The gate of a DN80 valve seals through a soft cover on an iron core. Heights are from the bore axis, with the gate at its lower stop.

- Core: 95 mm wide, top at +72; faces sloped 5°, 29.2 mm apart if extended to −40; underside radius 32.5; upright hole 26; side grooves 16 wide, floors 81 apart. Water must not reach the iron.
- Bronze nut in the core: 30 × 30 × 24, underside at +42, in a pocket open toward both pipes.
- Body: seats sloped 5°, 34 mm apart at −40; floor radius 40, with flanks rising at 32°; chamber 104 wide; rails 10 wide, 88 apart.
- Stem: 20 mm, turning. Bonnet: a roof at +160 stops the top.
- Tight at 16 bar from either side, 17.6 in test, over the last 1.5 mm.
- Closing force about 13 kN at most.
- Water to 80 °C; 2,000 a year.

One piece of rubber has to seal two seats and the floor, and keep water off the core. EPDM suits hot water. On bare metal it would not hold reliably, so core and nut are first blasted and coated with a bonding agent for EPDM, with the nut's thread covered. The rubber is then moulded and cured onto both, which bonds it to the iron and seals the nut into its pocket.

The faces carry 3 mm and stand 0.6 mm into each seat, a squeeze of 20%. The gate meets the floor head-on and has to be tight before it stops. The sole therefore reaches 2.5 mm past the floor and is 10 mm thick, which makes 25%. At 3 mm thick the same travel would squeeze it by 83%. With 1.5 mm still to go, the sole is already pressed in by 1 mm. Tightness there and the closing force remain to be tested.

The side grooves are 12 mm wide, 1 mm clear of the rails on each side. The stem hole is at least 22 mm, clear of the 20 mm stem.

CAD program (build123d, mm):

```python
"""Wedge rubber. Covers the core inside and out, and seals the nut into its pocket."""

from math import hypot, radians, tan
from build123d import *

UP = (Align.CENTER, Align.CENTER, Align.MIN)
DOWN = (Align.CENTER, Align.CENTER, Align.MAX)
CUT, CLIP = Mode.SUBTRACT, Mode.INTERSECT


def mirrored(half):
    """A whole outline from its upper half."""
    return half + [(x, -y) for x, y in reversed(half)]


def land(d, z0, z1, start=0, end=0):
    """A length of one diameter in a turned outline, with chamfers (negative in a bore)."""
    return [(d - 2 * start, z0)] * bool(start) + [(d, z0 + abs(start)), (d, z1 - abs(end))] + [(d - 2 * end, z1)] * bool(end)


BORE = 80
ROOM = (25, 29.5, 52, 5)
SEAT_HALF = 17
SEAT_ANGLE = 5
SEAT_FLOOR = [(20, -32.5), (ROOM[2], -12.5)]
RAIL_W, RAIL_Y = 10, 44
RUN = 0.05
RUBBER_T, SQUEEZE, SOLE_T, SOLE_SQUEEZE = 3, 0.6, 10, 2.5  # the thick sole has to be tight over the last 1.5 of the stroke
WEDGE_TOP, WEDGE_HEAD, STEM_HOLE, CORE_HOLE = 75, (19, 22), 22, 26
NUT_SIZE, NUT_Z = (30, 30, 24), 42
NUT_POCKET = (NUT_SIZE[1] + 0.1, NUT_SIZE[2] + RUN)
DRAFT = 0.6


def turned(outside, inside=()):
    """A round solid from its outside and its bore, each as (diameter, z) from the bottom up."""
    inside = inside or [(0, outside[0][1]), (0, outside[-1][1])]
    with BuildPart() as part:
        with BuildSketch(Plane.XZ):
            Polygon(*[(d / 2, z) for d, z in [*outside, *reversed(inside)]], align=None)
        revolve(axis=Axis.Z)
    return part.part


def drafted(outline, face, height, draft=DRAFT, mode=Mode.ADD):
    """Extrudes an outline from a face; it narrows on its way by the draft."""
    prism = Solid.extrude(outline.face(), (0, 0, abs(height)))
    if draft:
        prism = prism.draft(prism.faces().filter_by(Axis.Z, reverse=True), Plane.XY, draft)
    add(face * (prism if height > 0 else prism.mirror(Plane.XY)), mode=mode)


def seat_half(z):
    return SEAT_HALF + (z + BORE / 2) * tan(radians(SEAT_ANGLE))


def wedge_form(inset):
    """The wedge at its stop, about the middle of the bore; it stands into the seats by the squeeze. With an inset, its core."""
    grow, sole, side = SQUEEZE - inset, SOLE_SQUEEZE - SOLE_T * bool(inset), ROOM[2] - 1.5 - inset
    (y0, z0), (y1, z1) = SEAT_FLOOR
    slope = (z1 - z0) / (y1 - y0)
    flank = [(z0 + (y - y0) * slope - sole * hypot(1, slope), y) for y in (y0, side)]
    top, band, head = WEDGE_TOP - inset, BORE / 2 + 6 - inset, WEDGE_HEAD[0] - inset * 2 / 3
    with BuildSketch() as outline:
        Polygon(*[(y, z) for z, y in mirrored(flank + [(20, side), (band - 4, 37 - inset), (top, WEDGE_HEAD[1] - inset)])], align=None)
        fillet(outline.vertices().filter_by_position(Axis.Y, 0, top), 8 - inset)
        Circle(BORE / 2 + sole)
    with BuildPart() as part:
        with BuildSketch(Plane.XZ):
            faces = [(z, seat_half(z) + grow) for z in (-BORE, band)]
            Polygon(*[(x, z) for z, x in mirrored(faces + [(band + 6, head), (top + 1, head)])], align=None)
        extrude(amount=60, both=True)
        Cylinder(head, BORE, rotation=(0, 0, 90), align=DOWN)  # keeps the wall round the stem's hole
        with BuildPart(mode=CLIP):
            for way in (30, -30):
                drafted(outline.sketch, Plane.YZ, way, inset / RUBBER_T)
    return part.part


def guide_grooves(inset):
    with BuildPart() as grooves:
        with Locations(*[(0, side * (RAIL_Y - 1.5 - inset * 2 / 3 + 15), 0) for side in (1, -1)]):
            Box(RAIL_W + 2 + inset * 4 / 3, 30, 80)
    return grooves.solids()


def nut_pocket(length, stock=0):
    with BuildPart() as part:
        with Locations((0, 0, NUT_Z + stock)):
            Box(length, *[size - 2 * stock for size in NUT_POCKET], align=UP)
    return part.part


def core_hole():
    return turned(land(CORE_HOLE, -55, WEDGE_TOP + 20))


def stem_holes():
    """Below and above the nut; the wedge swings on the play of the thread until the rails take the push of the flow."""
    return [turned([(STEM_HOLE + 1.5, -60), (STEM_HOLE, NUT_Z)]), turned([(STEM_HOLE, NUT_Z + NUT_POCKET[1]), (STEM_HOLE + 1.5, 100)])]


def make_wedge_core():
    with BuildPart() as part:
        add(wedge_form(RUBBER_T))
        add([core_hole(), nut_pocket(60), *guide_grooves(RUBBER_T)], mode=CUT)
    return part.part


with BuildPart() as part:
    add(wedge_form(0))
    add([*stem_holes(), nut_pocket(NUT_SIZE[0]), *guide_grooves(0)], mode=CUT)
    add(make_wedge_core(), mode=CUT)

result = part.part
```
